The sheet cabinet of a mobile robot needs a firm top edge on which its 8 mm aluminium deck can lie and be screwed down. The cabinet's 1.5 mm steel walls measure 857 × 677 mm inside, with 88.5 mm corner radius, and end level with the deck's underside. The deck has holes for countersunk M5 × 14 screws. From the cabinet's centre, lengthwise first, they are at (0, ±325), (±285, ±325), (±420, 0) and (±420, ±197). Frame tubes inside come out to 360 mm lengthwise and 300 mm across. The deck's spread load puts about 0.5 N on each millimetre of edge. One is needed per cabinet, 150 a year.

Thin walls can't hold a thread or stay straight alone, so a flat ring is welded inside their top edge. It is cut by laser in one piece from S235 plate. Four strips would save material but need joints and alignment at the corners.

The ring follows the walls and is 24.5 mm wide, which surrounds every screw and stays clear of the frame tubes. The edge load hardly stresses it. Its 5 mm thickness comes from the M5 screws: six turns of thread, and a 14 mm screw through the 8 mm deck reaches right through.

The twelve holes are drilled and tapped in a jig after welding. Heat pulls the thin walls about, and a pattern cut beforehand might no longer match the deck.

CAD program (build123d, mm):

```python
"""Cabinet rim. The flange inside the cabinet's top edge.."""

import math
from typing import NamedTuple
from build123d import *

BODY_L, BODY_W, CORNER_R = 860, 680, 90
SKIN = 1.5
RIM_T = 5
RIM_W = 26
RIM_SCREWS = [(x, k * 325) for x in (-285, 0, 285) for k in (-1, 1)] + [(k * 420, y) for y in (-197, 0, 197) for k in (-1, 1)]
PITCH = {2: 0.4, 2.5: 0.45, 3: 0.5, 4: 0.7, 5: 0.8, 6: 1, 8: 1.25, 10: 1.5, 12: 1.75}
DOWN = (0, 0, -1)


class Bore(NamedTuple):
    """A drilled hole. depth is that of the full diameter; thread is the tapped length, sink the countersink's diameter."""
    at: tuple
    along: tuple
    d: float
    depth: float
    thread: float = 0
    sink: float = 0
    reamed: bool = False


def tapped(at, along, m, length):
    return Bore(tuple(at), tuple(along), m, length + 2 * PITCH[m], length)


def tapped_through(spots, m, t):
    return [tapped((x, y, t), DOWN, m, t + 2 * PITCH[m]) for x, y in spots]


def tap_drill(m):
    return {2.5: 2.05, 8: 6.8, 12: 10.2}.get(m, round(m - PITCH[m], 2))


def broken(points):
    """A polygon's corners; one given as (r, z, c) is chamfered by c."""
    out = []
    for before, point, after in zip(points[-1:] + points[:-1], points, points[1:] + points[:1]):
        if len(point) == 2:
            out.append(point)
            continue
        for other in (before, after):
            share = point[2] / math.dist(point[:2], other[:2])
            out.append(tuple(p + (o - p) * share for p, o in zip(point[:2], other)))
    return out


def half_section(points):
    """The sketch of a round piece, from its (r, z) corners."""
    return Face(Wire.make_polygon([(r, 0, z) for r, z in broken(list(points))]))


def drill(bores):
    """Cuts the holes from the part that is being built."""
    tools = []
    for b in bores:
        r = (tap_drill(b.d) if b.thread else b.d) / 2
        mouth = [(b.sink / 2, -1), (b.sink / 2, 0), (b.d / 2, (b.sink - b.d) / 2)] if b.sink else [(b.d / 2, -0.5)]
        thread = [(b.d / 2, b.thread), (r, b.thread)] if b.thread else []
        tool = Solid.revolve(half_section([(0, mouth[0][1]), *mouth, *thread, (r, b.depth), (0, b.depth + 0.6 * r)]), 360, Axis.Z)
        tools.append(tool.moved(Plane(b.at, z_dir=b.along).location))
    add(tools, mode=Mode.SUBTRACT)


def plan(inset=0.0, mode=Mode.ADD):
    """The body's outline seen from above."""
    RectangleRounded(BODY_L - 2 * inset, BODY_W - 2 * inset, CORNER_R - inset, mode=mode)


with BuildPart() as rim:
    with BuildSketch():
        plan(SKIN)
        plan(RIM_W, Mode.SUBTRACT)
    extrude(amount=RIM_T)
    drill(tapped_through(RIM_SCREWS, 5, RIM_T))

result = rim.part
```
